On a shaker, this part keeps five 250 ml conical flasks upright while the user watches the liquid. It lies on a steel floor sheet of 289 x 257 mm, whose centre and top face are the datum. Eyelets with an 8 mm barrel and a 14 mm head join the two at x ± 130, y ± 115 mm, under thumbscrew heads 22 mm across. Posts 6 mm thick and 19.5 mm high stand at x ± 60 and at y ± 56 mm on the centre lines, each with an M3 screw from above. A rubber ring, 99 mm across, surrounds each flask; it snaps onto a round edge 94 mm in diameter and 1.7 mm thick. A full flask pushes sideways with 5 N, and a tight one may take 82 N to pull out. The part is wiped with 70% ethanol. 1,500 are made a year.

Three rings in a row take 297 mm, more than the floor's 289. So four openings go to x ± 80, y ± 65 mm and one to the centre. The middle one is 103 mm from the others, which leaves 4 mm between rings.

Clear PETG sheet shows the liquid, and vacuum forming needs only one simple tool for this area. A 2 mm sheet thins to about 1.7 mm on the deck, which suits the rings' groove, and 1.6 mm at the flange.

The deck's underside rests on the posts at 19.5 mm and is screwed to them, so they share the pull on a tight flask. Its walls lean 3 degrees to leave the tool, and the edges are rounded. The corners are cut off by 41 mm, which puts the wall's foot 17 mm from each eyelet's centre, 6 mm clear of the thumbscrew head.

All openings are routed after forming: 94 mm for the rings, 4 mm over the posts, 9 mm for the eyelets.

CAD program (build123d, mm):

```python
"""Holder."""

from build123d import *

TABLE_W = 290
TABLE_D = 258
TRAY_SIZE = (TABLE_W - 1, TABLE_D - 1)
DECK_X, DECK_Y, DECK_CORNER, DECK_H, OPENING = 141, 121, 41, 21.2, 94
DECK_T, FLANGE_T = 1.7, 1.6  # 2 mm sheet, thinned by forming
FLASKS = [(-80, -65), (80, -65), (0, 0), (-80, 65), (80, 65)]
POSTS = [(-60, 0), (60, 0), (0, -56), (0, 56)]
POST_H = DECK_H - DECK_T
POST_HOLE = 4
CORNERS = [(x, y) for y in (-115, 115) for x in (-130, 130)]
EYELET_HOLE = 9
BELOW = (Align.CENTER, Align.CENTER, Align.MIN)
CUT = Mode.SUBTRACT


def outline(points):
    """A closed outline; a third number rounds that corner."""
    with BuildSketch() as sketch:
        Polygon([p[:2] for p in points], align=None)
        for x, y, *radius in points:
            if radius:
                fillet(sketch.vertices().sort_by_distance((x, y, 0))[0], radius[0])
    return sketch.sketch


def rod(diameter, low, high, at=((0, 0),), mode=Mode.ADD):
    with Locations([(x, y, low) for x, y in at]):
        Cylinder(diameter / 2, high - low, align=BELOW, mode=mode)


def bore(diameter, low, high, at=((0, 0),)):
    rod(diameter, low, high, at, CUT)


def block(length, width, low, high, at=((0, 0),), mode=Mode.ADD, radius=0, taper=0):
    with BuildSketch(Plane.XY.offset(low)) as sketch, Locations(list(at)):
        RectangleRounded(length, width, radius) if radius else Rectangle(length, width)
    extrude(sketch.sketch, high - low, taper=taper, mode=mode)


def deck(inset, height):
    """The holder's raised octagon; with an inset of one wall, the room under it."""
    x, y, c = DECK_X, DECK_Y, DECK_CORNER
    corners = [(x, c - y), (x, y - c), (x - c, y), (c - x, y), (-x, y - c), (-x, c - y), (c - x, -y), (x - c, -y)]
    with BuildPart() as body:
        with BuildSketch():
            add(outline([(*corner, 6) for corner in corners]))
            if inset:
                offset(amount=-inset)
        extrude(amount=height, taper=3)
        fillet(body.edges().group_by(Axis.Z)[-1], 2 + FLANGE_T - inset)
    return body.part


with BuildPart() as holder:
    block(*TRAY_SIZE, 0, FLANGE_T)
    add(deck(0, DECK_H))
    add(deck(FLANGE_T, POST_H), mode=CUT)
    bore(OPENING, POST_H, DECK_H, FLASKS)
    bore(POST_HOLE, POST_H, DECK_H, POSTS)
    bore(EYELET_HOLE, 0, FLANGE_T, CORNERS)

result = holder.part
```
